This bracket joins two crossed hinges in a walking robot's right hip. Origin on the roll axis; x inboard, y backward, z up; mm.

- Roll axis, along y: a front bush (8.04 outside) also passes through a belt wheel, whose front face is at y = -32.72. Two 2 mm pins, 9 from the axis, fix the wheel. The rear bush is also 8.04 outside; its flange's rear face is at y = 48.66.
- Pitch axle, along x at z = -47: 5.94 diameter. Thigh plates' inner faces: x = 26.5 and -54.5. A second wheel is pinned against x = -50.25, by 2 mm pins 5.5 above and below the axle.
- A servo fixed above has its underside at z = -10.5, out to x = -62. The leg rolls 21° outward.
- Leave key access under the rear.
- Cable clips: M3 screws at x = 2, y = -4 and 11.
- Stall torque: roll 5.75 N m, pitch 3.45 N m.
- 2 a year.

Two hinges at right angles need two pairs of walls. One blank gives all four: two cheeks bent up for the roll axis, two ears bent down for the pitch axle. At two a year, laser cutting and bending beat milling this from a large block. The sheet is 5052-H32, 2.28 mm thick, which bends to a radius of one thickness.

The floor's underside lies at z = -33. With the leg rolled 21° outward, the floor's outer bend rises to z = -11.2, still 0.7 mm under the servo.

Toward the rear cheek the floor climbs at 23°, which leaves room below for a key. This bend starts at y = 14.5, because the 5.7 mm head of the clip screw at y = 11 reaches y = 13.85: with a bend from y = 13, it would ride 0.16 mm up the bend and sit askew. At 22° from the same start, the rear corner would hang 0.7 mm lower, in the key's room.

The pins press the sheet hardest. At roll stall each takes 5.75 / 0.018 = 319 N on 2 x 2.28 mm, or 70 MPa; the pitch pins come to 69.

Bores of 8 mm for the bushes and 6 mm for the axle, and holes close to bends, are made in a drill jig after bending, so that opposite walls line up.

The model, in build123d:

```python
"""Right hip yoke."""

import math
from build123d import *

HIP_DROP = 47  # hip roll axis to hip pitch axis
T = 2.28
LEAD = 0.3
M3_FREE = 3.4
AXLE = 6
PIN = 2
BUSH_SEAT = 8
BUSH_FLANGE = 1.8
BIG_UP = 15
BIG_DOWN = 41
BIG_BOSS = (18, 2)
BIG_SEAT = BIG_UP + BIG_BOSS[1] + 0.5  # where a hub on the spline begins
BELT_W = 9
FACE = BELT_W + 1
RIM = 1
PINION_HUB = (17, 5)
ROLL_PINS = 9
PITCH_PINS = 5.5
TEETH_Y = BIG_SEAT + PINION_HUB[1]
SHANK_IN, SHANK_ROD = -22.25, 72.5
SHANK_OUT = SHANK_IN + SHANK_ROD
CHEEK_Y, CHEEK_X, CHEEK_TOP = -35, (-17, 18), 12
CHEEK_TOE = (37, -22)
YOKE_FLOOR = -33
RAMP_Y, RAMP, RAMP_INNER = 14.5, 23, -13  # the floor rises toward the rear cheek, which lets a key pass to the servo's screws; it starts behind the clip screw's head
EAR_W = 22
LEAD_CLIPS = [(-2, -4), (-2, 11)]
HIP_TEETH_Y = CHEEK_Y + T + RIM + FACE
HIP_EAR_Y = HIP_TEETH_Y + TEETH_Y
HIP_REAR = HIP_EAR_Y + BIG_DOWN + 2.7
CHEEK_REAR = HIP_REAR + T + 0.1 + BUSH_FLANGE
X, Y, Z = Vector(1, 0, 0), Vector(0, 1, 0), Vector(0, 0, 1)
FAR = 300


def polar(r, angle, centre=(0, 0)):
    return centre[0] + r * math.cos(math.radians(angle)), centre[1] + r * math.sin(math.radians(angle))


def outline(*corners):
    """A closed outline through corners (u, v) or (u, v, radius)."""
    points, runs = [Vector(c[0], c[1]) for c in corners], []
    for k, corner in enumerate(corners):
        p, r = points[k], corner[2] if len(corner) > 2 else 0
        back, on = (points[k - 1] - p).normalized(), (points[(k + 1) % len(points)] - p).normalized()
        half = math.radians(back.get_angle(on)) / 2
        runs.append((p + back * (r / math.tan(half)), p + (back + on).normalized() * (r / math.sin(half) - r), p + on * (r / math.tan(half))) if r else (p, p, p))
    with BuildSketch(mode=Mode.PRIVATE) as sketch:
        with BuildLine():
            for last, (start, middle, end) in zip(runs[-1:] + runs, runs):
                if (start - last[2]).length > 1e-6:
                    Line(last[2], start)
                if start != end:
                    ThreePointArc(start, middle, end)
        make_face()
    return sketch.face()


def across(axis, at):
    """The sketch plane across an axis: u, v are y, z across X; x, z across Y; x, y across Z."""
    return Plane.YZ.offset(at) if axis == X else Plane.XZ.offset(-at) if axis == Y else Plane.XY.offset(at)


def pad(axis, start, thick, face, mode=Mode.ADD):
    extrude(across(axis, start).location * face, amount=abs(thick), dir=axis * math.copysign(1, thick), mode=mode)


def bend(axis, span, centre, start, t, angle=90):
    """A bend in sheet of thickness t about a line along the axis."""
    with BuildSketch(mode=Mode.PRIVATE) as section:
        with BuildLine():
            inside, outside = CenterArc(centre, t, start, angle), CenterArc(centre, 2 * t, start, angle)
            Line(inside @ 0, outside @ 0)
            Line(inside @ 1, outside @ 1)
        make_face()
    pad(axis, span[0], span[1] - span[0], section.face())


def sink(axis, start, way, profile, points):
    """Holes of a profile (diameter, depth), from a face at start along the axis or against it."""
    section = outline(*dict.fromkeys([(0, 0), *[(d / 2, z) for d, z in profile], (0, profile[-1][1])]))
    tool = Solid.revolve(Plane.XZ.location * section, 360, Axis.Z)
    add([Plane(across(axis, start).from_local_coords(p), z_dir=axis * way).location * tool for p in points], mode=Mode.SUBTRACT)


def holes(axis, d, points, span=(-FAR, FAR)):
    """Clearance holes, pin holes and tapped holes that go through."""
    sink(axis, span[0], 1, [(d, 0), (d, span[1] - span[0])], points)


def bores(axis, d, points, start, thick):
    """Reamed holes with a lead-in at each end."""
    sink(axis, start, 1, [(d + 2 * LEAD, 0), (d, LEAD), (d, thick - LEAD), (d + 2 * LEAD, thick)], points)


ROLL_PIN_ANGLE = 150
CENTRE = [(0, 0)]


def pair(r, angle=90, centre=(0, 0)):
    return [polar(r, angle, centre), polar(r, angle + 180, centre)]


def mirrored(left):
    with BuildPart() as part:
        add(left)
        mirror(about=Plane.YZ, mode=Mode.REPLACE)
    return part.part


RAMP_BEND = (RAMP_Y, YOKE_FLOOR + 2 * T)  # centres of the two bends at the ends of the ramp
CHEEK_BEND = (CHEEK_REAR - T, RAMP_BEND[1] + (CHEEK_REAR - T - RAMP_Y) * math.tan(math.radians(RAMP)))
side = -1

(inner, outer), (toe, toe_top), half = CHEEK_X, CHEEK_TOE, EAR_W / 2
front, low = CHEEK_Y + 2 * T, YOKE_FLOOR + 2 * T
ear_in, ear_out = SHANK_IN + T, SHANK_OUT - T
ear = outline((half, YOKE_FLOOR - T), (-half, YOKE_FLOOR - T), (-half, -HIP_DROP - 8, 8), (half, -HIP_DROP - 8, 8))
with BuildPart() as part:
    pad(Z, YOKE_FLOOR, T, outline((inner, front), (toe, front), (toe, -half, 2), (ear_out, -half), (ear_out, half), (outer, half, 1), (outer, RAMP_Y), (RAMP_INNER, RAMP_Y), (RAMP_INNER, half, 1), (ear_in, half), (ear_in, -half), (inner, -half, 1)))
    bend(X, (inner, toe), (front, low), 180, T)
    pad(Y, CHEEK_Y, T, outline((inner, low), (toe, low), (toe, toe_top, 1), (outer, toe_top, 1), (outer, CHEEK_TOP, 7), (inner, CHEEK_TOP, 7)))
    bend(X, (RAMP_INNER, outer), RAMP_BEND, 270, T, RAMP)
    pad(X, RAMP_INNER, outer - RAMP_INNER, outline(*[polar(r, RAMP - 90, c) for r, c in ((T, RAMP_BEND), (2 * T, RAMP_BEND), (2 * T, CHEEK_BEND), (T, CHEEK_BEND))]))
    bend(X, (RAMP_INNER, outer), CHEEK_BEND, RAMP - 90, T, 90 - RAMP)
    pad(Y, CHEEK_REAR, T, outline((RAMP_INNER, CHEEK_BEND[1]), (outer, CHEEK_BEND[1]), (outer, 9, 9), (RAMP_INNER, 9, 9)))
    for x, face, start in ((ear_in, SHANK_IN - T, 90), (ear_out, SHANK_OUT, 0)):
        bend(Y, (-half, half), (x, YOKE_FLOOR - T), start, T)
        pad(X, face, T, ear)
        bores(X, AXLE, [(0, -HIP_DROP)], face, T)
    for y in (CHEEK_Y, CHEEK_REAR):
        bores(Y, BUSH_SEAT, CENTRE, y, T)
    holes(Y, PIN, pair(ROLL_PINS, ROLL_PIN_ANGLE), (CHEEK_Y, CHEEK_Y + T))
    holes(X, PIN, pair(PITCH_PINS, 90, (0, -HIP_DROP)), (SHANK_OUT, SHANK_OUT + T))
    holes(Z, M3_FREE, LEAD_CLIPS)

result = part.part if side > 0 else mirrored(part.part)
```
